This piece closes the rear of a servo motor and carries the shaft's second bearing, the encoder's bracket and a cover. Datum: its joint with the housing, and the axis; plus is rearward.

- Housing: 162 H7 bore, four M8 threads on a 185 circle, 30° clockwise of the centre lines as seen from the rear. Sealed joint. The 180 mm square's corners stay open beyond 59 mm from the axis, but for a 9 mm bevel in each one's inner corner, for bolts and tools.
- Bearing: 30 x 62 x 16, from -7 to +9 mm. Its outer ring must slide as the frame outgrows the shaft by 0.24 mm, yet not creep round. Behind it come a spring washer, 2.7 high at work and rated 120 N at 2.8, and a 1.1 shim.
- Shaft tail: 20 mm.
- Encoder bracket: two M3 screws at ±35 mm on the level centre line, seated at +21 mm.
- Cover: four M4 screws on a 104 circle at 45°, seated at +18 mm; its inner bosses leave an 89 mm circle.
- Bearing load about 200 N; up to 125 °C; 5,000 a year.

The bearing must slide without rattling, so its bore is 62 H6, turned in the same chucking as the 161.96 mm spigot. At 125 °C, after 105 K of warming, aluminium has opened the bore by about 0.06 mm more than the steel ring has grown. A groove at the bearing's middle therefore takes an O-ring, which steadies the ring and stops it creeping. Rubber is too soft to centre it against 200 N: the loaded ring lies against one side of the bore, up to 0.05 mm off the axis when hot. The bore is 19.8 mm deep: bearing, washer and shim added up.

I die-cast the shield in A380 because it needs pads, bosses and pockets on both faces. Its outline leaves the four corners open. It is 17 mm thick, but cored from the front to a 4 mm floor, with eight 3 mm ribs between hub and rim.

On the rear, two pads rise 4 mm to the bracket's seats. Four lands stand 1 mm high under the cover's screws, so metal meets metal and a gasket can fill the gap. A ring about 88.4 mm across centres the cover between its bosses.

CAD program (build123d, mm):

```python
"""Rear shield."""

import math
from functools import cache
from build123d import *

FRAME = 180
HALF = FRAME / 2
CHANNEL = 59  # axis to the walls of the corner channels
CHANNEL_BEVEL = 9
REAR_T = 17
TIE_R, TIE_ANGLE = 92.5, 60  # the shield screws stand in a pinwheel
TIE_HOLE = 9
TIE_RECESS = 14.5
TIE_GRIP = 7
STOCK = 0.5  # on machined faces
DRAFT_OUT, DRAFT_IN = 1.2, 2
WALL = 4
LEAD_IN = 0.5
PITCH = {3: 0.5, 4: 0.7, 5: 0.8, 8: 1.25, 12: 1.75}
TAP_DRILL = {3: 2.5, 4: 3.3, 5: 4.2, 8: 6.8, 12: 10.2}
REAR_SEAT = 162
SPIGOT_L, SPIGOT_PLAY, SPIGOT_WALL = 7, 0.04, 3.5
SEAL_GROOVE_W = 2.7
SEAL_GROOVE_DEPTH = 1.6
SEAL_OFFSET = 3.5
RIBS = 8
RIB_T = 3
REAR_WEB = 9.5
POCKET_WALL, POCKET_R, POCKET_FLOOR_R = 3.5, 1.3, 0.6
CORE_SLOT_W, CORE_SLOT_R, CORE_SLOT_SPAN = 5, 84.5, (46, 54)  # cores the rear shield under each channel
REAR_BEARING = (30, 62, 16)  # 6206
REAR_BORE, REAR_HUB_WALL = REAR_BEARING[1], 5  # H6: the outer ring slides
CREEP_GROOVE_DEPTH = 1.7  # a greased O-ring in the bore steadies the outer ring in the warm shield and keeps it from creeping
REAR_PASSAGE = 22
WAVE_H = 2.7
SHIM_T = 1.1
REAR_BORE_L = REAR_BEARING[2] + WAVE_H + SHIM_T
COVER_PILOT_D, COVER_LAND_D = 88.4, 10  # the cover seats on a land round each screw
PAD_R, PAD_D, PAD_H, PAD_THREAD = 35, 7.5, 4, 6.5  # pads under the feet of the encoder's spring plate
GASKET_GAP = 1
COVER_SCREW_R = 52
COVER_THREAD = 9
BOTTOM = (Align.CENTER, Align.CENTER, Align.MIN)


def tan(degrees):
    return math.tan(math.radians(degrees))


def polar(radius, degrees):
    return radius * math.cos(math.radians(degrees)), radius * math.sin(math.radians(degrees))


def circle_of(radius, first, count=4):
    return [polar(radius, first + 360 * k / count) for k in range(count)]


TIES = circle_of(TIE_R, TIE_ANGLE)
COVER_SCREWS = circle_of(COVER_SCREW_R, 45)
PADS = circle_of(PAD_R, 0, 2)


def turned(points):
    """The solid of revolution about z of a list of (radius, z) or (radius, z, fillet)."""
    with BuildPart() as body:
        with BuildSketch(Plane.XZ) as half:
            Polygon(*[point[:2] for point in points], align=None)
            for r, z, *rounded in points:
                if rounded:
                    fillet(half.vertices().sort_by_distance((r, z, 0))[0], rounded[0])
        revolve(axis=Axis.Z)
    return body.part


def drill_depth(d, thread):
    """How deep the full diameter of a tap drill goes."""
    return thread + 2.5 * PITCH[d]


def tapped(d, thread):
    """A blind tapped hole, down from z = 0: thread, run-out and the drill's point."""
    r, deep = TAP_DRILL[d] / 2, drill_depth(d, thread)
    return turned([(0, 0), (d / 2, 0), (d / 2, -thread), (r, -thread), (r, -deep), (0, -deep - r * tan(20))])


def drafted(sketch, z_from, z_to, angle=DRAFT_IN, end_r=1.2):
    """A casting's body or core: the sketch at z_from, narrowing to a rounded end at z_to."""
    way = Vector(0, 0, math.copysign(1, z_to - z_from))
    solids = []
    for face in sketch.faces():
        with BuildPart() as body:
            extrude(face.moved(Location((0, 0, z_from))), amount=abs(z_to - z_from), dir=way)
            draft(body.faces().filter_by(lambda wall: abs(wall.normal_at().Z) < 0.5), Plane((0, 0, z_from), z_dir=way), angle)
            if end_r:
                fillet(body.edges().filter_by_position(Axis.Z, z_to - 0.01, z_to + 0.01), end_r)
        solids += body.solids()
    return Part(solids)


def cross_outline(inset=0):
    """The square frame less its four corner channels."""
    out, wall = HALF - inset, CHANNEL - inset
    root = wall + CHANNEL_BEVEL + inset * (2 - math.sqrt(2))
    corner = [Vector(out, wall), Vector(root, wall), Vector(wall, root), Vector(wall, out)]
    with BuildSketch() as outline:
        Polygon(*[p.rotate(Axis.Z, 90 * k) for k in range(4) for p in corner], align=None)
        fillet(outline.vertices(), 1.5)
    return outline.sketch


def tie_boss(web):
    """The metal round a shield screw, with its web to the spigot."""
    with BuildSketch() as boss:
        with Locations(TIES[0]):
            Circle(TIE_RECESS / 2 + 2.5)
            Rectangle(20, web, rotation=TIE_ANGLE, align=(Align.MAX, Align.CENTER))
    return boss.sketch


def rim_pockets(spigot_d, web):
    """Pockets that core a shield's rim where the housing's end covers it"""
    with BuildSketch() as pocket:
        with Locations((POCKET_WALL - CHANNEL, HALF - POCKET_WALL)):
            Rectangle(2 * (CHANNEL - POCKET_WALL), 30, align=(Align.MIN, Align.MAX))
        Circle(spigot_d / 2 + 1, mode=Mode.SUBTRACT)
        add(tie_boss(web), mode=Mode.SUBTRACT)
        add(pocket.faces().sort_by(SortBy.AREA)[-1], mode=Mode.REPLACE)
        fillet(corners(pocket), POCKET_R)
    with BuildSketch() as pockets:
        with PolarLocations(0, 4):
            add(pocket.sketch)
    return pockets.sketch


def corners(sketch):
    """The vertices at which a sketch's edges meet at an angle."""
    ends = [(edge @ t, edge % t) for edge in sketch.edges() for t in (0, 1)]
    found = []
    for vertex in sketch.vertices():
        at = Vector(vertex)
        ways = [way for end, way in ends if (end - at).length < 1e-4]
        if len(ways) == 2 and ways[0].cross(ways[1]).length > 0.05:
            found.append(vertex)
    return found


def bays(hub_r, rim_r, bosses, boss_r):
    """The bays between a shield's hub, rim, ribs and bosses."""
    with BuildSketch() as sectors:
        Circle(rim_r)
        Circle(hub_r, mode=Mode.SUBTRACT)
        with PolarLocations(0, RIBS // 2, 0, 180):
            Rectangle(FRAME, RIB_T, mode=Mode.SUBTRACT)
        with Locations(*bosses):
            Circle(boss_r, mode=Mode.SUBTRACT)
        fillet(corners(sectors), 3)
    return sectors.sketch


def spigot_profile(seat_d, face, way):
    """(radius, z) from the face outward along a spigot: O-ring groove, lead-in and end."""
    r = (seat_d - SPIGOT_PLAY) / 2
    root, near, far = seat_d / 2 - SEAL_GROOVE_DEPTH, SEAL_OFFSET - SEAL_GROOVE_W / 2, SEAL_OFFSET + SEAL_GROOVE_W / 2
    steps = [(r, 0), (r, near), (root, near), (root, far), (r, far), (r, SPIGOT_L - LEAD_IN), (r - LEAD_IN, SPIGOT_L)]
    return [(radius, face + way * z) for radius, z in steps]


def tie_recess(height):
    """The cored hole and head recess of a shield screw; z = 0 lies on the housing."""
    hole, recess = TIE_HOLE / 2, TIE_RECESS / 2
    return turned([(0, -STOCK), (hole, -STOCK), (hole + 0.4, TIE_GRIP), (recess - 0.3, TIE_GRIP, 0.5), (recess + 0.15, height), (0, height)])


@cache
def rear_shield_casting():
    seat, spigot, passage, end = REAR_BEARING[1] / 2, REAR_SEAT / 2, REAR_PASSAGE / 2, -SPIGOT_L - STOCK
    hub, rim, floor, pilot, top = seat + REAR_HUB_WALL, spigot - SPIGOT_WALL, REAR_BORE_L - SPIGOT_L - STOCK, COVER_PILOT_D / 2, REAR_T + PAD_H + STOCK
    with BuildPart() as casting:
        add(drafted(cross_outline(), -STOCK, REAR_T, DRAFT_OUT, 0.8))
        add(turned([(0, 0), (spigot + 0.7, 0), (spigot + STOCK, end), (rim - 1, end), (rim - 2, -1, 1), (hub + 8, -1, 3), (hub + 1, end), (0, end)]))
        add(turned([(pilot + 1, REAR_T - 1), (pilot + 1, REAR_T), (pilot + 0.1, REAR_T, 0.5), (pilot - 0.1, top, 0.8), (pilot - 2.6, top, 0.8), (pilot - 3, REAR_T, 0.8), (pilot - 4.5, REAR_T), (pilot - 4.5, REAR_T - 1)]))
        with Locations(*[(x, y, REAR_T) for x, y in PADS]):
            Cone(PAD_D / 2 + 0.3, PAD_D / 2, PAD_H + STOCK, align=BOTTOM)
        with Locations(*[(x, y, REAR_T) for x, y in COVER_SCREWS]):
            Cone(COVER_LAND_D / 2, COVER_LAND_D / 2 - 0.1, GASKET_GAP, align=BOTTOM)
        add(drafted(bays(hub, rim, COVER_SCREWS, 3.5), end - 0.5, REAR_T - WALL), mode=Mode.SUBTRACT)
        add(drafted(rim_pockets(REAR_SEAT, REAR_WEB), -STOCK, REAR_T - WALL, end_r=POCKET_FLOOR_R), mode=Mode.SUBTRACT)
        with BuildSketch(mode=Mode.PRIVATE) as slots:
            with PolarLocations(0, 4):
                SlotArc(Edge.make_circle(CORE_SLOT_R, Plane.XY, *CORE_SLOT_SPAN), CORE_SLOT_W)
        add(drafted(slots.sketch, -STOCK, REAR_T - WALL, end_r=POCKET_FLOOR_R), mode=Mode.SUBTRACT)
        add(turned([(0, end), (seat - 0.25, end), (seat - 0.85, floor, 0.6), (passage - STOCK, floor), (passage - 0.8, REAR_T), (0, REAR_T)]), mode=Mode.SUBTRACT)
        with Locations(*TIES):
            add(tie_recess(REAR_T), mode=Mode.SUBTRACT)
    return casting.part


seat, floor, passage, far = REAR_BORE / 2, REAR_BORE_L - SPIGOT_L, REAR_PASSAGE / 2, FRAME
with BuildPart() as shield:
    add(rear_shield_casting())
    split(bisect_by=Plane.XY.offset(REAR_T + PAD_H), keep=Keep.BOTTOM)  # pads and pilot
    add(turned([(far, 0), *spigot_profile(REAR_SEAT, 0, -1), (seat + LEAD_IN, -SPIGOT_L), (seat, LEAD_IN - SPIGOT_L), (seat, floor), (passage, floor),
                (passage, REAR_T + 1), (0, REAR_T + 1), (0, -20), (far, -20)]), mode=Mode.SUBTRACT)  # spigot and bearing seat
    with Locations((0, 0, REAR_BEARING[2] / 2 - SPIGOT_L)):
        Cylinder(seat + CREEP_GROOVE_DEPTH, SEAL_GROOVE_W, mode=Mode.SUBTRACT)
    with Locations(*[(x, y, REAR_T + GASKET_GAP) for x, y in COVER_SCREWS]):
        add(tapped(4, COVER_THREAD), mode=Mode.SUBTRACT)
    with Locations(*[(x, y, REAR_T + PAD_H) for x, y in PADS]):
        add(tapped(3, PAD_THREAD), mode=Mode.SUBTRACT)

result = shield.part
```
